Everything electrical in a toy's aiming light mounts on this piece, which a cover encloses from above. Datum is on the battery door's outer face, midway across and 1 mm behind the line of its two screws, x across, y forward, z up. Two AAA cells lie along x at y −1 and 10, z 7, between snap-in contact plates 0.4 mm thick whose barbs catch at z 8.5; wires reach the contacts from above. At +x each cell has its own plate, 9 mm wide and with a solder tab for its wire; at −x one plate, 20 mm wide, joins both cells. The door is 1.5 mm thick, and its M2 screws at (±29.3, 1) reach z 6 and run in brass inserts 3 mm thick and long. The cover has posts for 2.2 mm screws down to z 3 at (±12, 20) and (±14, −13), and its room, about 73 × 51 mm with cut corners at z 0, narrows to about 56 × 36 mm at z 14; above that only a vault 13.8 mm wide runs along y. A 3 mm LED points forward from y 19.2, z 16.5. A circuit board, 11 × 1.2 mm in section, stands with its front at y −10.4 from z 4 up, and a button pushes it forward with 3 N. Yearly need: 100,000.

The cells are the largest thing, so the tray is a 1.5 mm plate with a box raised over them. The box has 1.3 mm walls and is 49.6 mm long inside, which leaves room for the contacts and their springs. The contacts slide in behind small ribs, and their barbs spring into notches in the end walls. The wires pass through the same notches.

The board stands in two grooved posts braced against the box, so the button's 3 N goes into the box and not into a thin plate. A stand at the front has a 3 mm seat for the LED.

Two bosses hold the brass inserts at z 3.8 to 6.8. Each insert rests on a shoulder below it, and tightening the door screw draws it on, not out.

ABS, injection moulded in two plates: the core forms the box, and the cavity the notches. Four 2.4 mm holes pass the cover's screws.

Two places are shaped for the mould's sake. The mouth of the LED's seat is as wide as the seat, 3 mm, and widens upward by 1 degree a side; glue holds the LED. A 2.8 mm mouth would clip it in, but the cavity encloses the seat's arms, so they couldn't spread by the 0.1 mm a side that would free the steel. A web 4 mm wide joins each insert's boss to the box's end wall up to z 6.8. Boss and wall stand only 0.3 mm apart, and without the web a blade of mould steel 3.8 mm high would fill that gap, too thin to last. Beside the web the steel is at least 1.1 mm thick.

The part in build123d (millimetres):

```python
"""Light tray."""

import math
from build123d import *

DRAFT = 1
TIGHT = 0.05
CLEAR_D = 2.4
LIGHT_TOP = 16.5
DOOR_T, DOOR_SCREW_X, TRAY_TOP = 1.5, 29.3, 3
INSERT_D = 3
INSERT_FROM = 3.8
INSERT_TO = 6.8
CELL_YS = (-1, 10)
BOX_HALF = 24.8
BOX_ROOF = 12.5
CONTACT_CATCH = 8.5
COVER_SCREWS = [(-12, 20), (12, 20), (-14, -13), (14, -13)]
BOARD_Y = -10.4
BOARD_W = 11
BOARD_T = 1.2
BOARD_FOOT = 4
LED_Y = 19.2


def rect(x0, x1, y0, y1, r=0):
    return [(x0, y0, r), (x1, y0, r), (x1, y1, r), (x0, y1, r)]


def both(half, about=0):
    """A whole outline from its half on one side of x = about."""
    return half + [(2 * about - p[0], *p[1:]) for p in reversed(half) if p[0] != about]


def corners(points):
    """Each corner with the directions that lead into it and out of it, and its radius."""
    spots = [Vector(*p[:2]) for p in points]
    for k, (spot, p) in enumerate(zip(spots, points)):
        yield spot, (spot - spots[k - 1]).normalized(), (spots[(k + 1) % len(spots)] - spot).normalized(), p[2] if len(p) > 2 else 0


def leftward(points, by):
    moved = []
    for spot, a, b, r in corners(points):
        shift = Vector(-a.Y - b.Y, a.X + b.X) * (by / (1 + a.dot(b)))
        moved.append((spot.X + shift.X, spot.Y + shift.Y, r and max(r - by * math.copysign(1, a.cross(b).Z), 0.1)))
    return moved


def inset(points, by):
    area = sum(p[0] * q[1] - q[0] * p[1] for p, q in zip(points, points[1:] + points[:1]))
    return leftward(points, by if area > 0 else -by)


def sides(points, z):
    """The lines and arcs of an outline at height z."""
    turns, up = [], Vector(0, 0, z)
    for spot, a, b, r in corners(points):
        half = math.radians(a.get_angle(b)) / 2
        reach = r * math.tan(half)
        turns.append((spot - a * reach + up, r and spot + (b - a).normalized() * (r / math.cos(half) - r) + up, spot + b * reach + up))
    edges = []
    for (start, middle, end), following in zip(turns, turns[1:] + turns[:1]):
        edges += [Edge.make_three_point_arc(start, middle, end)] if isinstance(middle, Vector) else []
        edges.append(Edge.make_line(end, following[0]))
    return edges


def lofted(levels):
    """A solid through outlines at several heights [(z, outline), ...], with straight flanks."""
    rings = [sides(points, z) for z, points in levels]
    faces = [Face(Wire(rings[0])), Face(Wire(rings[-1]))]
    for low, high in zip(rings, rings[1:]):
        for a, b in zip(low, high):
            flat = a.geom_type == GeomType.LINE and (a % 0).cross(b % 0).length < 1e-9
            faces += [Face(Wire.make_polygon([a @ 0, a @ 1, b @ 1, b @ 0]))] if flat else Shell.make_loft([Wire([a]), Wire([b])], True).faces()
    return Solid(Shell(faces))


def lean(height, draft=DRAFT):
    return abs(height) * math.tan(math.radians(draft))


def pad(points, z0, z1, draft=DRAFT):
    """An outline drawn from z0 to z1, narrowing by its draft."""
    return lofted([(z0, points), (z1, inset(points, lean(z1 - z0, draft)))])


def slab(points, half, draft=DRAFT):
    """An outline drawn both ways from z = 0, narrowing by its draft."""
    face = inset(points, lean(half, draft))
    return lofted([(-half, face), (0, points), (half, face)] if draft else [(-half, points), (half, points)])


def post(at, d, z0, z1, draft=0):
    """A round post or hole from z0 to z1."""
    plane, high = Plane((*at[:2], z0), x_dir=(1, 0, 0), z_dir=(0, 0, z1 - z0)), abs(z1 - z0)
    return Solid.make_cone(d / 2, d / 2 - lean(high, draft), high, plane) if draft else Solid.make_cylinder(d / 2, high, plane)


def rod(d, a, b):
    way = Vector(b) - Vector(a)
    return Solid.make_cylinder(d / 2, way.length, Plane(a, z_dir=way))


def cut(*solids):
    add(solids, mode=Mode.SUBTRACT)


SIDE_VIEW = Plane.YZ.location


def and_left(*solids):
    return [*solids, *(solid.mirror(Plane.YZ) for solid in solids)]


BOX_PLAN = rect(-BOX_HALF, BOX_HALF, CELL_YS[0] - 5.6, CELL_YS[1] + 5.6)
TRAY_PLAN = both([(11, -21.5, 2), (27.5, -14.5, 2), (33.5, -5, 2), (33, 7, 2), (26, 18.5, 2), (15, 24, 2)])
DOOR_SCREWS = [(-DOOR_SCREW_X, 1), (DOOR_SCREW_X, 1)]


def cell_box(wall):
    """Over the two cells; its long upper edges are bevelled."""
    y0, y1, top = BOX_PLAN[0][1] - wall, BOX_PLAN[2][1] + wall, BOX_ROOF + wall
    return pad(inset(BOX_PLAN, -wall), DOOR_T, top) & SIDE_VIEW * slab([(y0 - 1, 0), (y1 + 1, 0), (y1 + 1, top - 4), (y1 - 3, top), (y0 + 3, top), (y0 - 1, top - 4)], 40, 0)


def rect_rib(xs, y0, y1):
    return pad(rect(*xs, y0, y1), DOOR_T, BOX_ROOF + 0.3, -0.5)


def tab_notches():
    """The barbs of the contacts spring into them, and the wires reach the tabs through them."""
    return and_left(*(pad(rect(BOX_HALF - 1.3, BOX_HALF + 2, y - 1.2, y + 1.2), CONTACT_CATCH, BOX_ROOF + 2, -DRAFT) for y in CELL_YS))


def board_groove():
    """Takes the widest and thickest board; the button presses it on the groove's front."""
    groove = rect(-BOARD_W / 2 - 0.2, BOARD_W / 2 + 0.2, BOARD_Y - BOARD_T - 0.25, BOARD_Y)
    return lofted([(BOARD_FOOT, groove), (10.7, inset(groove, -0.06)), (11.5, inset(groove, -0.45))])


def led_seat():
    """Its mouth is nowhere narrower than the LED, so that the cavity's steel draws out."""
    return rod(3, (0, LED_Y, LIGHT_TOP), (0, LED_Y + 3, LIGHT_TOP)) + pad(rect(-1.5, 1.5, LED_Y, LED_Y + 3), LIGHT_TOP, LIGHT_TOP + 3, -DRAFT)


CONTACT_X = BOX_HALF - 0.2

with BuildPart() as tray:
    add(pad(TRAY_PLAN, DOOR_T, TRAY_TOP))
    add(cell_box(1.3))
    cut(cell_box(0))
    cut(*tab_notches())
    lip, middle = (CONTACT_X - 0.6, CONTACT_X - 1.8), sum(CELL_YS) / 2  # the contacts slide in behind these ribs
    ribs = [*and_left(rect_rib(lip, BOX_PLAN[0][1] - 0.5, CELL_YS[0] - 3.6), rect_rib(lip, CELL_YS[1] + 3.6, BOX_PLAN[2][1] + 0.5)),
            rect_rib(lip, middle - 1.9, middle + 1.9), rect_rib((CONTACT_X - 1, BOX_HALF + 0.5), middle - 0.7, middle + 0.7)]
    add([rib & cell_box(0.6) for rib in ribs])
    for at in COVER_SCREWS:
        cut(post(at, CLEAR_D, 0, TRAY_TOP))
    add(and_left(pad(rect(BOX_HALF + 0.5, DOOR_SCREW_X, -1, 3), TRAY_TOP - 0.5, INSERT_TO)))  # webs that close the narrow gaps between the inserts' bosses and the box
    for at in DOOR_SCREWS:
        add(post(at, INSERT_D + 2.8, TRAY_TOP - 0.5, INSERT_TO, DRAFT))
        cut(post(at, CLEAR_D, 0, INSERT_TO), post(at, INSERT_D - TIGHT, INSERT_FROM, INSERT_TO))  # a screw draws its insert onto the shoulder
    for side in (1, -1):  # grooves of the board, braced on the cells' box
        add(pad(rect(side * (BOARD_W / 2 - 1), side * (BOARD_W / 2 + 2), BOARD_Y - BOARD_T - 2, BOX_PLAN[0][1] + 2), TRAY_TOP - 0.5, 11.5) - cell_box(0.6))
    cut(board_groove())
    add(pad(rect(-3.3, 3.3, LED_Y + 1, LED_Y + 2.6), TRAY_TOP - 0.5, LIGHT_TOP + 2.6, 0.6))  # stand of the LED
    cut(led_seat())

result = tray.part
```
